Insulates the end of a motor's stator and shapes the coil ends. One sits at each end; mm from the iron's end face and axis.

- Iron: bore 70; twelve teeth 9 wide; slots from radius 37.5 to 51.8, with 3 mm mouths for the winding needle; four holes, 2.5 across and 3 deep, at radius 52 on the axes.
- Slot liners stand 3 out of the iron.
- Coils lie from radius 39 to 50.5 and build up 4 on each tooth.
- At one end a ring-shaped board, 106 across and 1.6 thick, rests at height 10. It has 4.2 mm notches in its rim at 0°, 150° and 210°.
- Room: 107.6 across; a casting begins at 13.5. At the end without the board, a bearing plate 72 across reaches into the ring, down to height 8.75.
- Class 155; potted in resin afterwards.
- 40,000 a year.

Twelve identical wire guides in one ring make this a moulding. PPS-GF40 stays stiff at 155 °C and fills thin walls.

- It is a trough with an outer wall 10 mm high, 1.5 mm thick at its foot and 1.15 mm at its top. The slots' outer corners thin it locally to 0.66 mm, which PPS-GF40 still fills. A crown on each tooth rises 5 mm, which lifts the wire 2 mm clear of the liners. With 4 mm of winding the coil ends at 9 mm, under the board.
- The crowns have 2 mm radii for the wire, and are hollow underneath to avoid thick sections.
- The inner wall is slotted about 5 mm wide, more than the iron's mouths, so the needle passes freely.
- Three lugs on the outer wall enter the board's notches and clock it. At 11.6 mm they also clear the casting, so one moulding serves both ends.
- Four pegs of 2.3 mm locate it. They are 2.2 mm long in 3 mm holes, so the gate can sit on a peg's tip and its vestige touches nothing.

CAD program (FreeCAD, mm):

```python
"""End insulator."""

import FreeCAD as App
import Part
from FreeCAD import Vector
from math import cos, radians, sin, tan

DRAFT = 1
CORE_DRAFT = 2
LEAD_IN, EDGE = 0.5, 0.3
SLOTS = 12
TOOTH_W = 9
SLOT_TOP = 37.5
SLOT_BOTTOM = 51.8
SLOT_R = 0.75
PEG_R, PEG_D, PEG_L = 52, 2.5, 2.2
INSULATOR_D, INSULATOR_BORE, INSULATOR_T, INSULATOR_H, INSULATOR_MOUTH, SLOT_DRAFT = 106.8, 73, 1.5, 10, 5, 0.6
CROWN_H, CROWN_R = 5, 2
BOARD_LUG_W, BOARD_LUG_ANGLES = 4, (0, 150, 210)
COIL_FROM = 39
COIL_TO = 50.5
BOARD_T = 1.6
ORIGIN, UP = Vector(0, 0, 0), Vector(0, 0, 1)


def polar(r, angle):
    return r * cos(radians(angle)), r * sin(radians(angle))


def lean(height, angle=DRAFT):
    return height * tan(radians(angle))


QUARTERS = (0, 90, 180, 270)
PEGS = [polar(PEG_R, a) for a in QUARTERS]
TEETH = [360 / SLOTS * k for k in range(SLOTS)]
HALF_PITCH = 180 / SLOTS
GAPS = [a + HALF_PITCH for a in TEETH]


def half_section(*points):
    """A section to revolve, from (radius, z) corners."""
    corners = [Vector(r, 0, z) for r, z in points]
    return Part.Face(Part.makePolygon(corners + corners[:1]))


def around(shape, angles):
    """Copies of a shape, turned about Z."""
    return [shape.rotated(ORIGIN, UP, a) for a in angles]


def joined(edges):
    """A closed wire through the edges, with a line from each to the next."""
    wire = []
    for edge, following in zip(edges, edges[1:] + edges[:1]):
        wire += [edge, Part.makeLine(edge.Vertexes[-1].Point, following.Vertexes[0].Point)]
    return Part.Wire(wire)


def tapered(height, taper, radius, corners):
    """A rounded boss that narrows upwards from z = 0; its corners are (x, y, start angle, end angle)."""
    sections = []
    for z, r in ((0, radius), (height, radius - lean(height, taper))):
        sections.append(joined([Part.makeCircle(r, Vector(x, y, z), UP, start, end) for x, y, start, end in corners]))
    return Part.makeLoft(sections, True, True)


def slot_half(x, inset=0):
    """Half the width of a slot that lies along +X."""
    return (x * sin(radians(HALF_PITCH)) - TOOTH_W / 2 - inset) / cos(radians(HALF_PITCH))


def slot_section(inset=0, top=SLOT_TOP, z=0):
    radius = SLOT_R - inset
    x = SLOT_BOTTOM - inset - radius
    y = slot_half(x, inset + radius)
    half = slot_half(top, inset)
    lower = Part.makeCircle(radius, Vector(x, -y, z), UP, 270 - HALF_PITCH, 360)
    upper = Part.makeCircle(radius, Vector(x, y, z), UP, 0, 90 + HALF_PITCH)
    return joined([lower, upper, Part.makeLine(Vector(top, half, z), Vector(top, -half, z))])


def mouth_section(inset, z):
    x, dx, dy = SLOT_TOP - 1, 5 / 2 - inset, INSULATOR_MOUTH / 2 - inset
    return Part.makePolygon([Vector(x - dx, -dy, z), Vector(x + dx, -dy, z), Vector(x + dx, dy, z),
                             Vector(x - dx, dy, z), Vector(x - dx, -dy, z)])


def make_end_insulator():
    outer, inner, slope = INSULATOR_D / 2, INSULATOR_BORE / 2, lean(INSULATOR_H)
    wall, coil_stop = outer - INSULATOR_T, COIL_FROM - EDGE

    # A trough for the coils' ends; its outer wall carries the star board, between three lugs that clock it
    insulator = half_section((inner, 0), (outer, 0), (outer - slope, INSULATOR_H), (wall + slope, INSULATOR_H), (wall, INSULATOR_T),
                             (coil_stop, INSULATOR_T), (coil_stop - slope, INSULATOR_H),
                             (inner + slope, INSULATOR_H)).revolve(ORIGIN, UP, 360)
    lug_r = (INSULATOR_T - EDGE) / 2
    lug_y = BOARD_LUG_W / 2 - lug_r
    lug = tapered(BOARD_T, CORE_DRAFT, lug_r, [(0, lug_y, 0, 180), (0, -lug_y, 180, 360)])
    lug = lug.translated(Vector((outer + wall) / 2, 0, INSULATOR_H))
    insulator = insulator.multiFuse(around(lug, BOARD_LUG_ANGLES))

    # A rounded crown on each tooth lifts the wire over the liners' ends
    crown_w = TOOTH_W + EDGE
    crown = Part.makeBox(wall + LEAD_IN - SLOT_TOP, crown_w, CROWN_H, Vector(SLOT_TOP, -crown_w / 2, 0))
    crown = crown.makeFillet(CROWN_R, [e for e in crown.Edges
                                       if e.BoundBox.ZMin > CROWN_H - 0.01 and e.BoundBox.XLength > 1])
    insulator = insulator.multiFuse(around(crown, TEETH)).removeSplitter()
    x, y = (COIL_TO - COIL_FROM - 1) / 2 - 1, (TOOTH_W - 2 * INSULATOR_T) / 2 - 1
    pocket = tapered(CROWN_H - INSULATOR_T, 3 * CORE_DRAFT, 1,
                     [(x, y, 0, 90), (-x, y, 90, 180), (-x, -y, 180, 270), (x, -y, 270, 360)])
    pocket = pocket.translated(Vector((COIL_FROM + COIL_TO) / 2, 0, 0))
    insulator = insulator.cut(around(pocket, TEETH))

    # Slotted like the stack
    spread = lean(INSULATOR_H, SLOT_DRAFT)
    slot = Part.makeLoft([slot_section(), slot_section(-spread, SLOT_TOP - spread, INSULATOR_H)], True, True)
    insulator = insulator.cut(around(slot, GAPS))
    mouth = Part.makeLoft([mouth_section(slope, 0), mouth_section(0, INSULATOR_H)], True, True)
    insulator = insulator.cut(around(mouth, GAPS))

    # Pegs clock it in the end laminations. It is gated on a peg's tip, and the hole is 0.8 deeper, for the vestige
    peg_r = PEG_D / 2 - 0.1
    pegs = [Part.makeCone(peg_r, peg_r - lean(PEG_L, CORE_DRAFT), PEG_L, Vector(x, y, 0), Vector(0, 0, -1))
            for x, y in PEGS]
    return insulator.multiFuse(pegs).removeSplitter()


result = make_end_insulator()
Part.show(result)
```
